On a rough-terrain robot a slewing ring, 340 mm across, is bolted to the middle of a titanium deck 366 mm square. Above it turns a round plate of 390 mm, whose underside runs 47 mm over the deck. Mud, stones and the jet of a hose come at this gap from all sides. Design a fixed guard for the ring's seal that stands on the deck and never touches the turning plate. It carries no load but a knock from a stone or a boot. One goes on each robot, 40 a year.

The guard has to go all round, so it is a plain ring: a strip 2 mm thick and 44 mm high, rolled and welded shut. At this volume rolling needs no tool of its own, while a ring cut from plate would waste the whole middle. Titanium grade 2 matches the deck, so the ring can be welded straight on.

The outside diameter is 362 mm. That leaves 2 mm to the deck's edge for the seam, and 9 mm between the skirt's inside and the slewing ring.

The height leaves a 3 mm slot under the turning plate. It is narrow enough to stop stones and break a jet, and wide enough for a rolled edge that isn't quite flat. The plate overhangs the skirt by 14 mm and shields the slot from above. Fine spray still gets in, and the ring's own seal must deal with it.

That water must also get out again. Without drains, a skirt welded on all round makes a trough 9 mm wide and 44 mm deep round the slewing ring, whose fixed outer ring ends only 39 mm over the deck, so the seal at its top can end up under 5 mm of water. The strip therefore has four half-round drain notches in its lower edge, 10 mm wide and 5 mm high, one at the middle of each side of the deck, where the water has only 2 mm to run to the edge. They are cut while the strip is flat, and the weld stops short of each and leaves it open. A jet that comes in by a notch meets the solid side of the slewing ring, some 30 mm under the seal. Mud can plug a notch, so all four are rinsed out whenever the robot is hosed down.

CAD program (CadQuery, mm):

```python
"""Turret skirt."""

import cadquery as cq

DECK_HALF = 183
SKIRT_H = 44
SKIRT_T = 2
DRAIN_D = 10  # half-round notches in the lower edge, which the weld leaves open

skirt = (
    cq.Workplane("XY")
    .circle(DECK_HALF - 2)
    .circle(DECK_HALF - SKIRT_T - 2)
    .extrude(SKIRT_H)
)

for plane in ("YZ", "XZ"):  # a drain at the middle of each side of the deck
    skirt = skirt.cut(
        cq.Workplane(plane).circle(DRAIN_D / 2).extrude(DECK_HALF, both=True)
    )

result = skirt
```
